A truck's steering column tilts on a locking hinge, held between two upright supports. The hinge's axis lies 195.5 above the steel plate on which they stand. Seen from the side and measured from that axis, each hinge end offers M8 threads at 0 and 17 below, and two 8 mm dowel bores at ±16, 8.5 below. A plastic cheek hangs on an M5 screw 5 forward and 60.5 below. When a driver leans on the wheel until the lock's limit, one support gets 100 Nm about the axis and 525 N in its own plane. There must be no play at the wheel. Production is 2,400 supports a year.

Play is the first concern: screws in clearance holes could slip under a reversing 100 Nm. So the two dowels carry it, 100 Nm / 32 mm = 3.1 kN each, and the two M8 screws only clamp. The dowel holes are reamed to 7.97 for a press fit, through both supports in line after welding, since welding would spoil their position.

The plate is S355 of 8 mm, laser-cut. It tapers from 76 at the foot to about 52 at the hinge, following the moment. At the foot, 100 Nm + 525 N x 0.1955 m = 203 Nm gives 26 MPa. That is low, but the thickness is wanted for the dowels' grip and for the cheek's M5 thread.

The model, in build123d:

```python
"""Column stand, drawn lying flat: x runs forward, y up the truck, z through the plate.

x and y count from the truck's origin: the hinge's axis is at (909.8, 1275.5), and the foot at y = 1080.
"""

from math import acos, sin, tan
from build123d import *

ADD, CUT = Mode.ADD, Mode.SUBTRACT
SIDES = (-1, 1)
LEAD_IN = 0.5  # chamfer of reamed holes
CONSOLE_Z = 1075
CONSOLE_T = 5
LID_Z = CONSOLE_Z + CONSOLE_T
DOWEL_FIT = 0.03
HUB_AT = (785, 1420)
WHEEL_RAKE = 28
COLUMN_PIVOT = (178, -69)
STAND_T = 8
CHEEK_SCREW = (915, 1215)
TILT_PITCH = 17
TILT_DOWEL = 8
DOWEL_PITCH = 32


def moved(points, by):
    return [(p[0] + by[0], p[1] + by[1], *p[2:]) for p in points]


def both_sides(half):
    """An outline that is symmetric about its y axis, from its right half."""
    return half + [(-p[0], *p[1:]) for p in reversed(half) if p[0]]


def rounded(points, radii, closed):
    """Lines and arcs along the points, each corner rounded to its radius."""
    marks = []
    for k, (p, r) in enumerate(zip(points, radii)):
        if not r:
            marks.append([p])
            continue
        back, on = (points[k - 1] - p).normalized(), (points[(k + 1) % len(points)] - p).normalized()
        half = acos(back.dot(on)) / 2
        marks.append([p + back * (r / tan(half)), p + (back + on).normalized() * (r / sin(half) - r), p + on * (r / tan(half))])
    edges = []
    for mark, following in zip(marks, marks[1:] + [marks[0] if closed else None]):
        if len(mark) == 3:
            edges.append(Edge.make_three_point_arc(*mark))
        if following and (following[0] - mark[-1]).length > 1e-6:
            edges.append(Edge.make_line(mark[-1], following[0]))
    return Wire(edges)


def contour(corners, z=0):
    """A closed wire through corners (x, y) or (x, y, radius)."""
    return rounded([Vector(c[0], c[1], z) for c in corners], [c[2] if len(c) > 2 else 0 for c in corners], True)


def pad(outline, z0, z1, plane=Plane.XY, mode=ADD):
    wire = outline if isinstance(outline, Wire) else contour(outline)
    extrude(plane.offset(z0) * Face(wire), amount=z1 - z0, dir=plane.z_dir, mode=mode)


def bosses(d, points, z0, z1, plane=Plane.XY, mode=ADD):
    with Locations(*(plane.location * Pos(p[0], p[1], (z0 + z1) / 2) for p in points)):
        Cylinder(d / 2, abs(z1 - z0), mode=mode)


def holes(d, points, z0, z1, plane=Plane.XY):
    bosses(d, points, z0, z1, plane, CUT)


def pin_holes(d, points, t):
    """Reamed holes through a plate, with a lead-in at both faces."""
    holes(d, points, 0, t)
    r = d / 2 + LEAD_IN
    add([Solid.make_cone(r, r - 1, 1, Plane((p[0], p[1], z), z_dir=(0, 0, into))) for p in points for z, into in ((0, 1), (t, -1))], mode=CUT)


def side(y):
    """Seen from the near side: x forward, y up; thickness runs from y toward -y."""
    return Plane((0, y, 0), (1, 0, 0), (0, -1, 0))


def framed(plane, at=(0, 0), turn=0, z=0):
    return Plane(plane.location * Pos(at[0], at[1], z) * Rot(0, 0, turn))


SIDE = side(0)
POD_FRAME = framed(SIDE, HUB_AT, -WHEEL_RAKE)
PIVOT = POD_FRAME.from_local_coords(COLUMN_PIVOT)
TILT_PATTERN = [(0, -drop) for drop in (0, TILT_PITCH)], [(s * DOWEL_PITCH / 2, -TILT_PITCH / 2) for s in SIDES]
TILT_SCREWS, TILT_DOWELS = (moved(points, (PIVOT.X, PIVOT.Z)) for points in TILT_PATTERN)

with BuildPart() as part:
    pad([(PIVOT.X - 40, LID_Z), (PIVOT.X + 36, LID_Z), *moved(both_sides([(26, -5, 14), (9, 15, 12)]), (PIVOT.X, PIVOT.Z))], 0, STAND_T)
    holes(8.5, TILT_SCREWS, 0, STAND_T)
    pin_holes(TILT_DOWEL - DOWEL_FIT, TILT_DOWELS, STAND_T)
    holes(5, [CHEEK_SCREW], 0, STAND_T)

result = part.part
```
